When a paint robot's lower arm is set to its zero position, the fitter presses a small digital angle gauge against a reference face near the shoulder. The cast hub there is round and painted over in use, so a separate piece has to provide the face.

- Seat: a milled flat on the hub, 238 mm from the shoulder axis and tangent to it, 53 mm long and 24 mm wide.
- Two M5 threads in the seat, 28 mm apart along its length, 9 mm deep.
- The gauge must lie flat, with nothing standing above the face.
- It must be easy to see against pale castings.
- Load: hand pressure only. Solvent wipe-down.
- 300 a year.

The face must be flat, parallel to its seat and dark. A block of 6061-T6, milled and anodised black, gives all three without a special tool.

It measures 52 × 22 mm, which nearly fills the seat and gives the gauge the longest base. The hub's milled seat and the block's parallel faces set the angle. The screw holes do not, so plain 5.5 mm clearance holes are enough and no dowels are needed.

The 13 mm thickness leaves room to sink the M5 heads 8 mm deep. They end 3 mm below the face, with 5 mm of metal under them. An M5 × 12 screw then has 7 mm of thread in the casting. The corners are rounded to 4 mm.

The part in FreeCAD (millimetres):

```python
"""Index block."""

import FreeCAD as App
import Part
from FreeCAD import Vector

CLEAR = {3: 3.4, 4: 4.5, 5: 5.5, 6: 6.6, 8: 9, 10: 11, 12: 13.5, 16: 17.5}  # ISO 273 medium
CBORE = {3: 6.2, 4: 8, 5: 10, 6: 11, 8: 14.5, 10: 17.5, 12: 20}
INDEX_BLOCK = (52, 22, 13)
INDEX_BOLTS = [(-14, 0), (14, 0)]

length, width, thickness = INDEX_BLOCK
radius = 4
screw = 5
sink = 8

block = Part.makeBox(length, width, thickness, Vector(-length / 2, -width / 2, 0))
corners = [e for e in block.Edges if abs(e.BoundBox.ZLength - thickness) < 0.01]
block = block.makeFillet(radius, corners)

tools = []
for x, y in INDEX_BOLTS:
    tools.append(Part.makeCylinder(CLEAR[screw] / 2, thickness + 2, Vector(x, y, -1)))
    tools.append(Part.makeCylinder(CBORE[screw] / 2, sink + 1, Vector(x, y, thickness - sink)))

result = block.cut(tools).removeSplitter()
Part.show(result)
```
